Adjusting links and hydraulic cylinders on a field machine end in eyes, most of them held in a fork by a pin like this.

- Fork: two 10 mm plates with a 36 mm gap and holes of 20.1 mm
- Eye: 35 mm wide, bore 20.1 mm; it must stay free to swing
- Load across the pin: up to 26 kN with jolts
- The pin may neither turn in the fork nor work loose, or it will wear the plates
- Tightening must not squeeze the plates onto the eye
- Fitted and removed with ordinary spanners
- Rain and soil; 120 a year

To stop the pin turning, it has to be clamped; to keep the eye free, the clamping must not close the fork. A shoulder can settle both. The 19.96 mm shank is 55.5 mm long, 0.5 mm less than the fork's width, and then steps down to an M16 end. The lock nut draws the plates in until its washer comes to rest on that step. That leaves 35.5 mm between them, so the nut can be drawn tight while the 35 mm eye stays free.

It is the missing 0.5 mm that clamps the pin. With a 56 mm shank, equal to the fork, the step takes all the nut's pull, nothing grips the plates, and the pin can turn and wear them.

The head is a hexagon, 27 mm across flats and 8 mm high, to hold the pin while the nut's locking ring drags. A groove behind the thread lets the tool run out, and there is a plain seat for the washer.

With 26 kN at mid-span and 45.5 mm between the plates' middles, the moment is 296 Nm, or 379 MPa. That is beyond S355, hence tempered 42CrMo4. It is turned from bar, the flats are milled, and the whole is zinc plated.

The model, in build123d:

```python
"""Eye pin."""

from build123d import *

LUG_T = 10
LUG_GAP = 36
LUG_HOLE = 20
PIN_FIT = 0.04
PIN_NIP = 0.5  # the shank is this much shorter than the fork is wide, so that the nut grips the plates
PIN_HEAD_H = 8
EYE_AF = 27
PITCH = {3: 0.5, 4: 0.7, 5: 0.8, 6: 1, 8: 1.25, 10: 1.5, 12: 1.75, 16: 2, 20: 2.5}


def outline(corners, plane=Plane.XY):
    """A polygon; a third number rounds that corner."""
    points = [c[:2] for c in corners]
    clockwise = sum(a[0] * b[1] - a[1] * b[0] for a, b in zip(points, points[1:] + points[:1])) < 0
    with BuildSketch(plane) as sketch:
        Polygon(*(points[::-1] if clockwise else points), align=None)
        for x, y, radius in (c for c in corners if len(c) == 3):
            fillet(sketch.vertices().sort_by_distance((x, y, 0))[0], radius)
    return sketch.sketch


def hexagon(across, z=0):
    with BuildSketch(Plane.XY.offset(z)) as sketch:
        RegularPolygon(across / 2, 6, major_radius=False)
    return sketch.sketch


def turned(profile, mode=Mode.ADD):
    """Revolves (radius, z) corners about z."""
    revolve(outline(profile, Plane.XZ), Axis.Z, mode=mode)


def shoulder_pin_profile(d, grip, head, thread, length):
    """Head, shank, washer seat, relief and threaded end; the shoulder keeps the nut from closing the fork onto the eye."""
    end, root = -grip - length, thread / 2 - 0.7 * PITCH[thread]
    return [(0, end), (root, end), (thread / 2, end + thread / 2 - root), (thread / 2, -grip - 7), (root, -grip - 7), (root, -grip - 3), (thread / 2, -grip - 3), (thread / 2, -grip),
            (d / 2 - 0.5, -grip), (d / 2, 0.5 - grip), (d / 2, 0), (head / 2, 0), (head / 2, PIN_HEAD_H - 1), (head / 2 - 1, PIN_HEAD_H), (0, PIN_HEAD_H)]


EYE_GRIP = LUG_GAP + 2 * LUG_T
EYE_PIN = (LUG_HOLE - PIN_FIT, EYE_GRIP - PIN_NIP, 30, 16, 28)
sizes = EYE_PIN
across = EYE_AF

with BuildPart() as part:
    turned(shoulder_pin_profile(*sizes))
    extrude(hexagon(across, PIN_HEAD_H), -part.part.bounding_box().size.Z, mode=Mode.INTERSECT)

result = part.part
```
